A band saw's blade guard rides up and down with the blade guides, 81 mm up and 239 mm down from the position given here. Its left side, toward +x, is open. Close it as far as the upper wheel allows.

x runs to the operator's left, y to the operator, z up from the floor.

- The guard's walls are at y = 99.2 and 149.8; the piece is welded between them.
- Two sliding shutters need x = −186.8 to −184.2 free. Their feet stand at z = 1,286.4 and 1,291, and the piece must lift them and guide their edges.
- With the guard right down, the shutters hang from a sill at z = 1,425.5. The lower one's foot is then at z = 1,171.
- The upper wheel doesn't ride with the guard. It has radius 177.5 about x = −38, z = 1,623, and fills y = 114 to 142. With the blade off and the tensioner let right down, it sinks by up to 24 mm.
- Below z = 1,314, the space behind y = 108 belongs to the guides.

There is no load but the shutters' weight. 3,000 a year.

The plate stands at x = −186.8, just clear of the shutters, in 1.21 mm DC01. Its foot is folded into a ledge at z = 1,286, 6.7 mm wide over all, which passes under both shutters and lifts them.

It is solid up to z = 1,420. With the guard right down that edge is at 1,181, so it laps the hanging shutter by 10 mm. With the guard right up it is at 1,501, about 25 mm below the wheel's rim, and so still just clear of the wheel when that is let right down.

Above that, a gap from y = 110 to 144.3 lets the wheel through. The two prongs left beside it guide the shutters. They end at z = 1,664.5, so that they still reach the sill with the guard at its lowest.

The rear corner is cut away below z = 1,314 for the guides. Laser cutting and one fold make the whole piece.

The part in OpenSCAD (millimetres):

```openscad
// Guard side. Shuts the guard toward the fence, as high as the wheel allows. Its two prongs pass the wheel and guide the shutters, and its ledge lifts them.

$fn = 96;
eps = 0.01;

GUARD_T = 1.21;
WALL_T = 2.66;
SIDE_X = -248;
THROAT_X = 134;
SILL_Z_SIDE = 1430;
SILL_Z_THROAT = 1390;
SILL_X = -180;
SILL_ANGLE = atan2(SILL_Z_SIDE - SILL_Z_THROAT, THROAT_X - SIDE_X);
POST_X = -181;
POST_DOWN = 239;
GUARD_Y0 = 98;
GUARD_Y1 = 151;
GUARD_STEP_Z = 1314;
COVER_X0 = -210.5;
COVER_X1 = -183;
GUARD_LIP = 6.7;
GUARD_INSIDE = [GUARD_Y0 + GUARD_T, GUARD_Y1 - GUARD_T];  // from y, to y
WHEEL_WAY = [110, GUARD_Y1 - GUARD_LIP];  // from y, to y
SHUTTER_T = 0.76;
SHUTTER_L = 130;
SHUTTER_LAP = 10;
SHUTTER_PLAY = 0.35;
SHUTTER_LIFT = 5;
SHUTTER_XS = [for (k = [1, 2]) COVER_X1 - GUARD_T - k * (SHUTTER_T + SHUTTER_PLAY)];  // upper, lower: the faces toward the blade
GUARD_SIDE_X = SHUTTER_XS[1] - SHUTTER_PLAY;
LEDGE_Y = 108;
LEDGE_Z = 1286;
SHUTTER_FEET = [LEDGE_Z + SHUTTER_LIFT, LEDGE_Z + SHUTTER_PLAY];  // the upper one hangs on the sill; the lower one stands in the bend of the ledge
SHUTTER_DROP = SHUTTER_FEET[1] - SHUTTER_FEET[0] + SHUTTER_L - SHUTTER_LAP;  // of the lower one, until it hangs on the upper one
HOOK_Z = SILL_Z_SIDE - (SILL_X - SIDE_X) * tan(SILL_ANGLE) + WALL_T * cos(SILL_ANGLE);
GUARD_SIDE_Z = SHUTTER_FEET[1] - SHUTTER_DROP + SHUTTER_LAP + POST_DOWN;
UPPER_GUIDE_Z = 1272;

rear = GUARD_INSIDE[0];
front = GUARD_INSIDE[1];
top = HOOK_Z + POST_DOWN;

// Points of a quarter turn about c, from angle a0 to a1.
function arc(c, r, a0, a1, n = $fn / 4) =
    [for (i = [0 : n]) let (a = a0 + (a1 - a0) * i / n) c + r * [cos(a), sin(a)]];

module block(x0, x1, y0, y1, z0, z1) {
    translate([x0, y0, z0])
        cube([x1 - x0, y1 - y0, z1 - z0]);
}

// Section of the folded sheet, in x and z; the inside radius of the bend is one thickness.
module bent() {
    r = GUARD_T;
    centre = [GUARD_SIDE_X + r, LEDGE_Z + r];
    lip_x = GUARD_SIDE_X - GUARD_T + GUARD_LIP;
    polygon(concat(
        [[lip_x, LEDGE_Z]],
        arc(centre, r, 270, 180),
        [[GUARD_SIDE_X, top], [GUARD_SIDE_X - GUARD_T, top]],
        arc(centre, r + GUARD_T, 180, 270),
        [[lip_x, LEDGE_Z - GUARD_T]]
    ));
}

difference() {
    translate([0, front, 0])
        rotate([90, 0, 0])
            linear_extrude(height = front - rear)
                bent();
    block(COVER_X0, POST_X, WHEEL_WAY[0], WHEEL_WAY[1], GUARD_SIDE_Z, top + eps);
    block(COVER_X0, POST_X, rear - eps, LEDGE_Y, UPPER_GUIDE_Z, GUARD_STEP_Z);
}
```
